Where a kettle's handle meets the vessel, a steel bracket would be in plain view; this part hides it. Its axis is horizontal and points at the kettle's axis, from which all radii count. The handle ends at 64.5 mm in a round face, 23 mm across, with a spigot of 20.6 mm that reaches 6 mm further in. The vessel's wall is at 53.1 mm on the part's axis, 54.9 mm at 11 mm below it and 51.8 mm at 11 mm above. The bracket's 19.5 mm flange lies inside. The handle must bear on the bracket alone. The part carries no load, but is seen, wiped and splashed, next to a wall at 100 °C; 100,000 a year.

A short piece of 304 tube, 22 × 0.5 mm, does this. Its 21 mm bore leaves 0.2 mm round the spigot for adhesive and passes the bracket's flange, and the handle's face stands 0.5 mm proud of it. Sawing, one milled cut and polishing finish it.

The cut toward the wall needs care. If the tube touched the vessel, the handle would seat on it and not on the bracket, so I leave 0.3 mm. The wall is round one way, with a radius of 53 mm, and slightly hollow the other way, up its height. A saddle of 53 mm would leave an uneven gap. One of 42 mm, with its axis tilted to follow the wall, makes up for the hollow and keeps the gap between about 0.27 and 0.30 mm all round. A plain cylindrical cutter can make it.

CAD program (CadQuery, mm):

```python
"""Collar. Heights count from the kettle's underside, 105 below the collar's axis; x runs from the kettle's axis out toward the handle."""

import math
import cadquery as cq

BODY_T = 0.6
FOOT_R, NECK_R = 65.25, 50.75
FOOT_Z, NECK_Z, NECK_BEND = 47, 110.5, 210  # the body's cone runs between these heights and bends into the neck
HANDLE_Z = 105
COLLAR_D, COLLAR_WALL, COLLAR_X = 22, 0.5, 64.5
COPE_R, COPE_GAP = 42, 0.3  # the collar's saddle stands clear of the wall, so that the handle seats on its bracket


def wall_r(z):
    """Radius of the middle of the body's wall, within the bend below the neck."""
    slope = math.atan2(FOOT_R - NECK_R, NECK_Z - FOOT_Z)
    bend_top = NECK_Z + NECK_BEND * math.tan(slope / 2)
    return NECK_R + NECK_BEND - math.sqrt(NECK_BEND**2 - (bend_top - z) ** 2)


# The saddle's axis leans with the wall, which it follows from the collar's bottom to its top
low, high = (wall_r(HANDLE_Z + s * COLLAR_D / 2) + BODY_T / 2 for s in (-1, 1))
lean = math.degrees(math.atan2(high - low, COLLAR_D))

cope = (
    cq.Workplane("XY", origin=(COPE_GAP - COPE_R, 0, 0))
    .cylinder(2 * COLLAR_D, COPE_R)
    .rotate((0, 0, 0), (0, 1, 0), lean)
    .translate(((low + high) / 2, 0, HANDLE_Z))
)

collar = (
    cq.Workplane("YZ", origin=(COLLAR_X, 0, HANDLE_Z))
    .circle(COLLAR_D / 2)
    .circle(COLLAR_D / 2 - COLLAR_WALL)
    .extrude(-COLLAR_D)
    .cut(cope)
)

result = collar
```
